On our robot's water cannon this part carries water from the upright to the tilting joint, round the side of the nozzle. The datum is where the jet crosses the tilt axis; x runs along that axis, y across it in the part's own plane. That plane rises rearward at 45°; z, square to it, points forward and up.

- Inlet from the upright at x 65, y 237.6. Outlet to the joint at x 163, y 0. Both open toward the jet's side, to stainless ends 89 mm outside and 77 mm bore.
- Three stainless threaded sockets with 24.6 mm spigots: a sprinkler on the top run at x 108, standing upright, a pressure gauge on the outer upper bend, and a drain at the low bend, pointing down.
- Keep within x 310.

It carries 40 L/s at up to 1.2 MPa. The jet's recoil of 2.64 kN acts at the datum, in the worst case square to the part's plane. Fifty a year.

Two tight bends of different radius in one smooth passage call for a casting. At 50 a year, a sand mould with one core is enough. The metal is the cast grade of 304, which welds to its neighbours.

The section stays 89 mm outside and 77 mm inside throughout, so the water meets no step. The lower bend has a radius of 72 mm and the upper one 95 mm; the outermost point lies at x 280.

Pressure needs little of the 6 mm wall: 1.2 × 38.5 / 6 = 8 MPa. The recoil's longest lever, to the upper bend, is 295 mm. That gives 780 N m on a section modulus of 30,400 mm³, or at most 26 MPa in a straight pipe. A tight bend flattens under load, which can raise its bending stress fivefold: at the lower bend 470 N m gives 15.5 MPa, so up to 78 MPa, where the cast metal yields at about 200 MPa. The rest of the wall allows for a core that shifts.

Three 25 mm ports are drilled after casting. Sprinkler and drain ports are turned 45° out of the plane.

The part in FreeCAD (millimetres):

```python
"""Waterway loop."""

import FreeCAD as App
import Part
from FreeCAD import Vector
from math import cos, radians, sin, sqrt


def polar(r, angle, about=(0, 0)):
    return about[0] + r * cos(radians(angle)), about[1] + r * sin(radians(angle))


LOOP_RUN = 168
ELEVATION = 45
WATERWAY_D, WATERWAY_WALL, SWIVEL_NECK, SPINDLE_END = 89, 6, 62, 46
OUTLET_R = 55
RISER_R = 65
LOOP_R = (72, 95)
LOOP_SPAN = LOOP_RUN * sqrt(2)
ELEVATION_X = OUTLET_R + SPINDLE_END
LOOP_X = ELEVATION_X + SWIVEL_NECK
LOOP_OUT = LOOP_X + LOOP_R[0]
LOWER_BEND = (LOOP_X, LOOP_R[0])  # bend centres
UPPER_BEND = (LOOP_OUT - LOOP_R[1], LOOP_SPAN - LOOP_R[1])
SPRINKLER_X = 108
GAUGE_ANGLE = 52
PORT_D = 25
LOOP_DRAIN_ANGLE = 20  # a plug drains the dip at the elevation swivel


def loop_path():
    """Centreline from the elevation swivel to the riser."""
    start = Vector(LOOP_X, 0, 0)
    a = Vector(LOOP_OUT, LOOP_R[0], 0)
    b = Vector(LOOP_OUT, UPPER_BEND[1], 0)
    c = Vector(UPPER_BEND[0], LOOP_SPAN, 0)
    end = Vector(RISER_R, LOOP_SPAN, 0)
    return Part.Wire([
        Part.Arc(start, Vector(*polar(LOOP_R[0], -45, LOWER_BEND), 0), a).toShape(),
        Part.LineSegment(a, b).toShape(),
        Part.Arc(b, Vector(*polar(LOOP_R[1], 45, UPPER_BEND), 0), c).toShape(),
        Part.LineSegment(c, end).toShape(),
    ])


def drill(shape, d, port, depth):
    """A hole from just outside the pipe inward."""
    at, out = port
    start = at + out * (WATERWAY_D / 2 + 1)
    return shape.cut(Part.makeCylinder(d / 2, depth, start, out * -1))


def bent_pipe(line, outer, wall):
    """A hollow elbow along a path in the XY plane, starting along +x."""
    start = Vector(LOOP_X, 0, 0)
    solids = []
    for r in (outer / 2, outer / 2 - wall):
        profile = Part.Wire([Part.makeCircle(r, start, Vector(1, 0, 0))])
        solids.append(line.makePipeShell([profile], True, False))
    return solids[0].cut(solids[1])


# Each port: a point on the centreline and the direction outward
GAUGE_PORT = (Vector(*polar(LOOP_R[1], GAUGE_ANGLE, UPPER_BEND), 0), Vector(*polar(1, GAUGE_ANGLE), 0))
SPRINKLER_PORT = (Vector(SPRINKLER_X, LOOP_SPAN, 0), Vector(0, *polar(1, 90 - ELEVATION)))
LOOP_DRAIN = (
    Vector(*polar(LOOP_R[0], LOOP_DRAIN_ANGLE - 90, LOWER_BEND), 0),
    Vector(*polar(1, LOOP_DRAIN_ANGLE - 90), -1).normalize(),
)


def make_waterway_loop():
    loop = bent_pipe(loop_path(), WATERWAY_D, WATERWAY_WALL)
    for port in (GAUGE_PORT, SPRINKLER_PORT, LOOP_DRAIN):
        loop = drill(loop, PORT_D, port, 15)
    return loop


result = make_waterway_loop()
Part.show(result)
```
